At the top of a claw elevator a chain wheel overhangs from a single mast plate. Design its shaft, 50 a year.

Measure along the axis from the middle of the wheel. The wheel's hub reaches from −18 to +18, with a 20 mm bore and a keyway for a 6 x 6 key. The mast plate lies between 54 and 64. One UCF204 flange bearing (bore 20, inner ring 30 outside) is bolted to each face; their inner rings reach from 20.7 to 51.7 and from 66.3 to 97.3, and have set screws. The wheel must come off toward the free side without touching the bearings.

Chain pull and the weight of the claws add up to about 450 N at the wheel. It turns at 53 rpm, outdoors, in rain and dirt.

The bearings fix 20 mm, and it is ample: 450 N at 39 mm from the first bearing's middle gives 17.6 N m, or 22 MPa. So the work is in locating the wheel.

A collar of 25 mm diameter fills the gap from 18 to 20.7 mm. The hub bears on one side of it and the bearing's inner ring on the other, which sets the wheel's place without shims. At the free end the shaft stops at −17.5, half a millimetre inside the hub. A plate held by one screw in the M8 thread, 18 mm deep, therefore clamps the hub against the collar and not against the shaft. Undo that screw and the wheel slides off.

The keyway is 28 mm long and 3.5 deep, closed at both ends, so the key can't creep out. The far end runs to 99 mm, just past the second ring, and keeps its centre hole.

C45 is turned from both ends, the keyway is milled, and the shaft is blackened.

CAD program (CadQuery, mm):

```python
"""Top shaft."""

from math import radians, tan
import cadquery as cq

PITCH = {3: 0.5, 4: 0.7, 5: 0.8, 6: 1, 8: 1.25, 10: 1.5, 12: 1.75, 14: 2}  # ISO 261
LEAD = 0.5
SHAFT_TAP = 18
CENTRE_D = 6
CENTRE_L = CENTRE_D / 2 / tan(radians(30))
WHEEL_HUB_HALF = 18
SHAFT_D, SHAFT_KEY, SHAFT_COLLAR, WHEEL_KEY_L = 20, (6, 6, 3.5), 25, 28  # key DIN 6885
UCF_H = 33.3
MAST_Y = 54
TOP_SHAFT_END = 99


def turned(points, z=0):
    """A round piece about Z, from the points (r, z) of its half section."""
    return cq.Workplane("XZ", origin=(0, 0, z)).polyline(points).close().revolve(360, (0, 0), (0, 1))


def tapped(m, depth):
    """Blind tapped hole, upwards from z = 0: countersink, thread, then four pitches of core hole and the drill's point."""
    core, floor = (m - PITCH[m]) / 2, depth + 4 * PITCH[m]
    return [(0, 0), (m / 2 + 0.3, 0), (m / 2, 0.3), (m / 2, depth), (core, depth), (core, floor), (0, floor + core * tan(radians(31)))]


def shaft_keyway(d, key, length, at):
    return cq.Workplane("YZ", origin=(d / 2 - key[2], 0, at)).slot2D(length, key[0], 90).extrude(key[1])


SHAFT_START = LEAD - WHEEL_HUB_HALF
SHAFT_COLLAR_AT = (WHEEL_HUB_HALF, MAST_Y - UCF_H)


def wheel_shaft(end, keys):
    r, collar, (z0, z1) = SHAFT_D / 2, SHAFT_COLLAR / 2, SHAFT_COLLAR_AT
    shaft = turned([
        (0, SHAFT_START),
        (r - LEAD, SHAFT_START),
        (r, SHAFT_START + LEAD),
        (r, z0),
        (collar - 0.3, z0),
        (collar, z0 + 0.3),
        (collar, z1 - 0.3),
        (collar - 0.3, z1),
        (r, z1),
        (r, end - LEAD),
        (r - LEAD, end),
        (CENTRE_D / 2, end),
        (0, end - CENTRE_L),
    ])
    for length, at in keys:
        shaft = shaft.cut(shaft_keyway(SHAFT_D, SHAFT_KEY, length, at))
    return shaft.cut(turned(tapped(8, SHAFT_TAP), SHAFT_START))


TOP_KEYS = [(WHEEL_KEY_L, 0)]

result = wheel_shaft(TOP_SHAFT_END, TOP_KEYS)
```
